Once a breaker pole has been calibrated, the hole that leads to its adjusting screw must be closed for good, because the screw is live and the metal mounting rail lies across the hole. From the case's rail seat inward, the hole is 4.7 mm wide for 0.8 mm, then 3.2 mm wide to a depth of 4.6 mm, apart from a wider room between 1.6 and 3.6 mm, and then opens into a chamber 5.7 mm high that ends at 6.3 mm; the screw's end stands at 7.0 mm. The closure is pushed in by hand without tools or glue, may not stand proud of the seat, and has to insulate at 440 V indoors; 1.5 million a year.

Closing a stepped hole by hand, once and for good, suits a snap-in plug. I mould it in flame-retardant PA6 without glass, which can flex as it goes in.

The head is 4.6 mm across and 0.8 mm thick, so it fills the wide step and lies flush with the rail seat. Below it a 3.1 mm shank is split by a 1.1 mm slit into two legs, each with a flat on either side.

The legs end in barbs 3.8 mm across. In the 3.2 mm hole their corners, 1 mm to either side of the middle, touch first, so each must bend in by √(1.9² - 1²) - √(1.6² - 1²) = 0.37 mm, and the slit has room for both. With legs 1 mm thick and 3.9 mm long up to the barb, the strain is 1.5 x 1 x 0.37 / 3.9² = 3.6%, which unfilled PA6 takes once.

At 4.7 mm the barbs spring out into the chamber. Their ledges are square, so the plug does not pull out again, and their tips taper to lead it in. It is 5.9 mm long and ends 1.1 mm short of the screw.

The part in build123d (millimetres):

```python
"""Adjuster plug. Snaps in flush after calibration, and stands between the live screw and the rail."""

from build123d import *

KEY_D, CAP_D, CAP_T, CAP_GRIP = 3.2, 4.6, 0.8, 4.7  # the way to the adjusting screw, and its plug
BARB = 0.3


def blocks(*spans, mode=Mode.ADD):
    """Sketches rectangles, each (x0, x1, y0, y1)."""
    for x0, x1, y0, y1 in spans:
        with Locations(((x0 + x1) / 2, (y0 + y1) / 2)):
            Rectangle(x1 - x0, abs(y1 - y0), mode=mode)


def level(z):
    return Plane.XY.offset(z)


def turned(profile):
    """A round piece from its half section."""
    with BuildPart() as part:
        with BuildSketch(Plane.XZ):
            Polygon(*profile, align=None)
        revolve()
    return part.part


with BuildPart() as part:
    shank, barb, ledge = KEY_D / 2 - 0.05, KEY_D / 2 + BARB, -CAP_GRIP
    add(turned([(0, 0), (CAP_D / 2, 0), (CAP_D / 2, -CAP_T), (shank, -CAP_T), (shank, ledge), (barb, ledge), (barb, ledge - 0.2),
                (shank - 0.15, ledge - 1.2), (0, ledge - 1.2)]))
    with BuildSketch(level(-CAP_T)):  # a slit and two flats leave two springy legs
        blocks((-0.55, 0.55, -barb, barb), (-barb, barb, 1, barb), (-barb, barb, -barb, -1))
    extrude(amount=-2 * CAP_GRIP, mode=Mode.SUBTRACT)

result = part.part
```
